A pipette is calibrated by shifting the stop against which its plunger rod rests. We need that stop, as a plug in the top of the hollow volume screw. Depths are from the screw's top face.
- Screw: bore 6.6 mm down to 6 mm, then a 6 × 0.75 mm thread down to 17 mm.
- The plug's lower face belongs at 14 mm, adjustable by about 1.3 mm either way.
- Rod: 3 mm round, passes through the plug and needs guiding near the top. Below the plug it becomes a 4 mm hexagon, whose shoulder rests on the plug's lower face.
- The spring under the rod pushes up with 5 N; pulling the button off adds about 20 N.
- A technician turns the plug with a tubular key slid over the rod. After that it must not creep; a 5 × 1 mm O-ring is available for this.
- The piston's area is 12.69 mm².
- 4 to 40 °C; 50,000 a year. Our toolroom moulds no thread finer than 0.75 mm pitch.

One turn of the plug moves the stop 0.75 mm, or 0.75 × 12.69 = 9.5 µL, so a tenth of a turn is about 1 µL. That is fine enough for calibrating, and the thread can still be moulded.

Acetal slides well on the steel rod. The rod's shoulder bears on what the hexagon covers outside the bore, 13.9 − 8.9 = 5 mm², so 25 N gives 5 MPa.

The bore is 3.36 mm at the bottom and narrows to 3.07 mm at the top. The mould's pin draws out downward on this taper, and the narrow end guides the rod where it leaves the plug.

Above 9.5 mm of thread, a groove 5 mm across holds the O-ring. The screw's bore leaves it (6.6 − 5)/2 = 0.8 mm, a squeeze of 20%, and its friction keeps the setting.

At 14.5 mm long, the plug stands 0.5 mm out of the screw. A slot 1 mm wide across its top takes the key.

The model, in CadQuery:

```python
"""Stop plug. z is 0 on its lower face, 14 mm below the screw's top face, and runs upward."""

import cadquery as cq

DRAFT = 0.01  # mm a mm, on long moulded faces
PLUG_D = 6
PLUG_L = 14.5
PLUG_SLOT = 1.2
PLUG_THREAD_L = 9.5
PLUG_RING_D = 5
PLUG_CORD = 1
PLUG_RING_AT = 11
GLAND_D = 6.6
ROD_D = 3

r, head, neck = PLUG_D / 2, GLAND_D / 2 - 0.05, PLUG_RING_D / 2
low, high = PLUG_RING_AT - 0.65 * PLUG_CORD, PLUG_RING_AT + 0.65 * PLUG_CORD
bore = ROD_D / 2 + 0.18

# Revolved body with its ring groove and drafted bore
part = (
    cq.Workplane("XZ")
    .polyline([
        (bore, 0),
        (r, 0),
        (r, PLUG_THREAD_L),
        (head, PLUG_THREAD_L),
        (head, low),
        (neck, low),
        (neck, high),
        (head, high),
        (head, PLUG_L),
        (bore - DRAFT * PLUG_L, PLUG_L),
    ])
    .close()
    .revolve(360, (0, 0), (0, 1))
)

# Slot across the head for the tubular key
slot = (
    cq.Workplane("XY", origin=(0, 0, PLUG_L - PLUG_SLOT))
    .box(8, 1, PLUG_SLOT, centered=(True, True, False))
)

result = part.cut(slot)
```
